- Holds the inner end of a drone's arm tube between two hub plates.
- Six per aircraft, 600 a year.
- Datum: hub centre, on the tube's axis, x outward.
- Tube: 40 mm outside, 2 mm wall, stock tolerance. Its inner end must stop at x = 87.
- A 4 mm spring pin, upright at x = 99, sets the arm's rotation.
- Plates: inner faces 25 mm above and below the axis. M5 plate screws at x = 91 and 171, 17.5 mm either side.
- Room: plugs and fuses end at x = 83; the next arm's block stands at 60°.
- Load: 250 N upward on the arm at x = 1,015.
- The tube must come out for repair. Keys reach in from above, through 7 mm holes in the upper plate at x = 126 and 152, 28.5 mm to the left as seen from the hub. Both plates have a 6 mm hole at x = 99 for the pin's drift.

One constant section can do nearly everything here: a ring round the tube, a 12 mm rib each side that fills the 50 mm between the plates, and a lug for clamp screws. So I extrude it in 6061-T6 and saw it to 93 mm. A year's need is 56 m of profile.

The extruded bore is 38 mm. Boring it to 40.15 mm from the outer end, as far as x = 87, leaves a shoulder about 1 mm high that sets the arm's radius. A 2.4 mm slit through the lug lets two M5 screws close the bore on any tube within tolerance.

At the block's mouth the arm's moment is 250 × 0.838 = 210 N m. Plate screws 80 mm apart spread it into both plates. Their threads are 9 mm deep in the ribs, with 3.5 mm of metal to the ribs' faces. Toward the bore that thins to 1.9 mm at the threads' end and 1 mm at the end of the core holes, so those go no deeper than 10.6 mm.

CAD program (CadQuery, mm):

```python
"""Root block."""

import cadquery as cq

PITCH = {3: 0.5, 4: 0.7, 5: 0.8, 6: 1}
CLEAR = {3: 3.4, 4: 4.5, 5: 5.5, 6: 6.6}
PLATE_Z = 25
BLOCK_FROM, BLOCK_TO, BLOCK_R, BLOCK_RIB, BLOCK_RIB_Y, BLOCK_THREAD = 84, 177, 23, 12, 17.5, 9
BLOCK_LUG, BLOCK_LUG_HALF, BLOCK_CLAMPS = 34.5, 10, [(x, 28.5) for x in (126, 152)]
BLOCK_TAPS = [(x, s * BLOCK_RIB_Y) for x in (91, 171) for s in (-1, 1)]
BLOCK_PIN_X = 99
SOCKET_BORE, EXTRUDED_BORE, LEAD_IN = 40.15, 38, 0.5  # a socket takes the stock tube's tolerance, and its clamp closes on it
ROOT_FROM = BLOCK_FROM + 3
CROSS_PIN_D = 4
SLIT_W = 2.4


def tapped(points, size, depth, side):
    """Blind threads into the top (side 1) or bottom (side -1), with their core holes two pitches deeper."""
    face = cq.Workplane("XY", origin=(0, 0, side * PLATE_Z)).pushPoints(points)
    thread = face.circle(size / 2).extrude(-side * depth)
    core = face.circle((size - PITCH[size]) / 2).extrude(-side * (depth + 2 * PITCH[size]))
    return thread.union(core)


def block_body():
    """A tube socket with a rib each side that joins the two plates, and a lug for the clamp screws."""
    length = BLOCK_TO - BLOCK_FROM
    section = cq.Workplane("YZ", origin=(BLOCK_FROM, 0, 0))
    ribs = (
        section.pushPoints([(-BLOCK_RIB_Y, 0), (BLOCK_RIB_Y, 0)])
        .rect(BLOCK_RIB, 2 * PLATE_Z)
        .extrude(length)
        .edges("|X")
        .fillet(0.8)
    )
    lug = (
        section.center(BLOCK_LUG - 7, 0)
        .rect(14, 2 * BLOCK_LUG_HALF)
        .extrude(length)
        .edges("|X")
        .fillet(1)
    )
    bore = cq.Workplane("YZ", origin=(BLOCK_FROM, 0, 0)).circle(EXTRUDED_BORE / 2).extrude(length)
    return (
        cq.Workplane("YZ", origin=(BLOCK_FROM, 0, 0))
        .circle(BLOCK_R)
        .extrude(length)
        .union(ribs)
        .union(lug)
        .cut(bore)
    )


BLOCK_BORE = [(BLOCK_TO, SOCKET_BORE / 2 + LEAD_IN), (BLOCK_TO - LEAD_IN, SOCKET_BORE / 2), (ROOT_FROM, SOCKET_BORE / 2)]

# A tube's socket along x, from its mouth to its shoulder
socket = (
    cq.Workplane("XY")
    .polyline([(BLOCK_TO, 0), *BLOCK_BORE, (ROOT_FROM, 0)])
    .close()
    .revolve(360, (0, 0, 0), (1, 0, 0))
)
cross_pin = cq.Workplane("XY").center(BLOCK_PIN_X, 0).circle(CROSS_PIN_D / 2).extrude(PLATE_Z, both=True)
slit = cq.Workplane("XY", origin=(BLOCK_FROM, 0, 0)).box(
    BLOCK_TO - BLOCK_FROM, BLOCK_LUG, SLIT_W, centered=(False, False, True)
)

root = block_body().cut(socket).cut(cross_pin).cut(slit)
for s in (-1, 1):
    root = root.cut(tapped(BLOCK_TAPS, 5, BLOCK_THREAD, s))

clamps = cq.Workplane("XY").pushPoints(BLOCK_CLAMPS)
root = root.cut(clamps.circle(CLEAR[5] / 2).extrude(BLOCK_LUG_HALF))
root = root.cut(clamps.circle(5 / 2).extrude(-BLOCK_LUG_HALF))

result = root
```
